In the side of a robot's battery case, five colour LEDs should appear as one strip of light, and this window has to close the case in front of them. The case wall is 1.5 mm thick; its opening is 36 mm wide at the sill, 3.2 mm deep and open to the rim, with ends that lean outward by 3°. Behind the wall, corner posts begin 19.3 mm either side of the opening's middle, a shelf lies 4.3 mm below the rim, and the LED board's edge is 1.6 mm back. Another housing layer rests on the rim. The window is dropped in from above, and 6,000 are wanted a year.

Clear plastic would show five separate dots, so I mould the window in frosted polycarbonate, which scatters the light along the strip and stands up to pupils' fingers.

The lens fills the opening: 35.6 × 3.0 mm and 1.5 mm thick, so it ends level with the wall outside. Its top stays 0.2 mm below the rim, and the layer above never presses on it.

A flange behind the wall stops it from being pushed out and gives the glue a face. It measures 38 × 3.8 mm, so it overlaps the wall by about 1 mm at each end and 0.8 mm below the sill. That leaves 0.3 mm to the posts and 0.3 mm to the shelf. At 1.1 mm thick it also stays in front of the LED board's edge.

The mould parts at the flange's face. The walls are so low that they release without draft.

CAD program (CadQuery, mm):

```python
"""Light bar. Lens along +z, on a flange that lies behind the base's wall."""

import cadquery as cq

PLAY = 0.2  # between moulded faces
WALL = 1.5
LIGHT_L = 36
LIGHT_H = 3.2
LIGHT_FLANGE_T = 1.1


def rounded(width, height, thickness, radius, at):
    """A plate with rounded corners, centred on at in x and y, with its low side at at's z."""
    return (
        cq.Workplane("XY")
        .box(width, height, thickness, centered=(True, True, False))
        .edges("|Z")
        .fillet(radius)
        .translate(at)
    )


lens = rounded(LIGHT_L - 2 * PLAY, LIGHT_H - PLAY, WALL, 0.2, (0, -(LIGHT_H + PLAY) / 2, 0))
flange = rounded(LIGHT_L + 2, LIGHT_H + 0.6, LIGHT_FLANGE_T, 0.2, (0, -LIGHT_H / 2 - 0.5, -LIGHT_FLANGE_T))

result = lens.union(flange, clean=False)
```
